A two-wheeled push-along toy needs something for its nose to slide on, forwards, backwards and sideways, over smooth floors and small joints between boards.

- It hangs from a flat plate whose underside is level with the wheel axis when the toy is level. The plate's hole is 48 mm ahead of that axis: 6 mm thick, 6.4 mm bore, recess 7.8 mm wide and 2 mm deep at both faces, with a ring 10 mm across round it.
- The tyres are 49 mm in diameter. The toy may lean nose-down by up to 20°.
- Behind the hole, 30 mm are free before the body begins.
- A child's hand can put 10 N on it.
- It is pushed in by hand and must come out again; it should not wobble.
- Nothing may stand out above the plate.

One per toy, 100,000 a year.

Sliding in every direction over board joints asks for a round, smooth underside. The skid is a shallow bowl, 37 mm across, with a radius of 25.4 mm. It reaches 10.5 mm below the plate, which makes the toy lean 16°. The floor then touches it 25.4 × sin 16° = 7 mm from its axis, far from the rim.

That offset would rock a bowl on a bare post. Four ribs round the 7.2 mm post reach out about 9 mm at the bowl, beyond the contact point. At the top they reach 5.5 mm and bear on the ring round the plate's hole.

The peg is 6.45 mm, hollow and slit into two tongues. Its lips catch by 0.3 mm behind a 45° ramp, so it pulls out again, and its tip stays 0.1 mm below the plate's top.

PP slides well and is cheap. The walls are 1.5 mm. The injection mould's polished cavity forms the sliding face, and two slides free the lips.

The model, in CadQuery:

```python
"""Skid. The origin is on the underside of the head plate; four ribs round the post bear on the ring of its hole"""

from math import acos, cos, radians, sin, tan
import cadquery as cq

THICK = 6
BORE_D = 6.4
RECESS_D = 7.8
RECESS_DEPTH = 2
LEAD_IN = 0.2
DRAFT = 0.5
EDGE_R = 0.4
GRIP_D = 6.45  # takes up the play in the pin hole; the lips do the holding
HOLLOW_D = 4.5
LIP_D = 7
LIP_LAND = 0.2
LIP_ARC = 56
PEG_FLANK = 45  # degrees from the axis, on the side that catches
TIP_CHAMFER = 0.3
TIP_BACK = 0.1
SLIT = 2.2
THROAT = 4.2  # the slit widens below the lips, so that a child's thumb pushes a peg home
THROAT_R = 1
THROAT_END = 2.2  # from the far face of the piece that the lips catch
SKID_D = 37
SKID_RIM = 2.5  # below the head plate
SKID_DEPTH = 10.5
SKID_WALL = 1.5
SKID_POST_D = 7.2
SKID_RIB = 1.1
SKID_RIB_TOP = 5.5
SKID_RIB_FOOT = 10
SKID_R = ((SKID_D / 2) ** 2 + (SKID_DEPTH - SKID_RIM) ** 2) / (2 * (SKID_DEPTH - SKID_RIM))
SIDES = (-1, 1)


def snap_end(shank_d, layers, play, flank=PEG_FLANK, lip_d=LIP_D):
    """A shank along +z through so many flat pieces, with a ramped lip that catches in the last one's recess."""
    catch, tip = layers * THICK - RECESS_DEPTH + play, layers * THICK - TIP_BACK
    foot, crest = (catch + (d - BORE_D) / 2 / tan(radians(flank)) for d in (shank_d, lip_d))
    nose, root = tip - TIP_CHAMFER, shank_d / 2 - TIP_CHAMFER
    end = (
        cq.Workplane("XZ")
        .polyline([(0, 0), (shank_d / 2, 0), (shank_d / 2, nose), (root, tip), (0, tip)])
        .close()
        .revolve(360, (0, 0, 0), (0, 1, 0))
    )
    # Two narrow lips, which pass the bore when the tongues give
    lip = (
        cq.Workplane("XZ")
        .polyline([
            (root, foot), (shank_d / 2, foot), (lip_d / 2, crest),
            (lip_d / 2, crest + LIP_LAND), (shank_d / 2, nose), (root, nose),
        ])
        .close()
        .revolve(LIP_ARC, (0, 0, 0), (0, 1, 0))
    )
    for side in SIDES:
        end = end.union(lip.rotate((0, 0, 0), (0, 0, 1), 90 - 90 * side - LIP_ARC / 2))
    return end


def slit(start, end, width=SLIT, throat=None):
    """The slit, through along y, that parts a shank into two tongues; a throat at its bottom makes them softer."""
    bottom = start + THROAT_R if throat else start
    cutter = (
        cq.Workplane("XZ")
        .center(0, (bottom + end + width) / 2)
        .slot2D(end + width - bottom, width, 90)
        .extrude(RECESS_D / 2, both=True)
    )
    if throat:
        height = end - THROAT_END - start
        cutter = cutter.union(
            cq.Workplane(origin=(0, 0, start + height / 2))
            .box(throat, RECESS_D, height)
            .edges("|Y")
            .fillet(THROAT_R)
        )
    return cutter


def hollow(mouth, bottom, diameter=HOLLOW_D):
    """The drafted core of a pin, from its mouth to its bottom along z."""
    return (
        cq.Workplane(cq.Plane((0, 0, mouth), (1, 0, 0), (0, 0, -1)))
        .circle(diameter / 2)
        .extrude(mouth - bottom, taper=DRAFT)
    )


def bowl_point(radius, angle):
    """A point of the bowl's profile, at an angle from straight down about the centre of the sphere."""
    return radius * sin(angle), centre[2] - radius * cos(angle)


centre, foot = (0, 0, SKID_R - SKID_DEPTH), SKID_WALL / 2 - SKID_DEPTH

# Post and ribs, which end inside the wall of the bowl
skid = cq.Workplane(origin=(0, 0, foot)).circle(SKID_POST_D / 2).extrude(-foot, taper=DRAFT)
rib = cq.Workplane(origin=(0, 0, foot)).rect(2 * SKID_RIB_FOOT, SKID_RIB).extrude(-foot, taper=DRAFT)
for turn in (45, -45):
    skid = skid.union(rib.rotate((0, 0, 0), (0, 0, 1), turn))
envelope = (
    cq.Workplane("XZ")
    .polyline([(0, foot), (SKID_RIB_FOOT, foot), (SKID_RIB_TOP, 0), (0, 0)])
    .close()
    .revolve(360, (0, 0, 0), (0, 1, 0))
)
skid = skid.intersect(envelope).intersect(cq.Workplane(origin=centre).sphere(SKID_R - SKID_WALL / 4))

# The bowl, with its outer edge rounded in the profile
inner_r = SKID_R - SKID_WALL
outer = acos((centre[2] + SKID_RIM + EDGE_R) / (SKID_R - EDGE_R))
inner = acos((centre[2] + SKID_RIM) / inner_r)
bowl = (
    cq.Workplane("XZ")
    .moveTo(0, -SKID_DEPTH)
    .threePointArc(bowl_point(SKID_R, outer / 2), bowl_point(SKID_R, outer))
    .tangentArcPoint(((SKID_R - EDGE_R) * sin(outer), -SKID_RIM), relative=False)
    .lineTo(*bowl_point(inner_r, inner))
    .threePointArc(bowl_point(inner_r, inner / 2), (0, SKID_WALL - SKID_DEPTH))
    .close()
    .revolve(360, (0, 0, 0), (0, 1, 0))
)

result = (
    skid.union(bowl)
    .union(snap_end(GRIP_D, 1, 0))
    .cut(hollow(THICK, SKID_WALL - SKID_DEPTH + LEAD_IN))
    .cut(slit(LEAD_IN / 2, THICK, throat=THROAT))
)
```
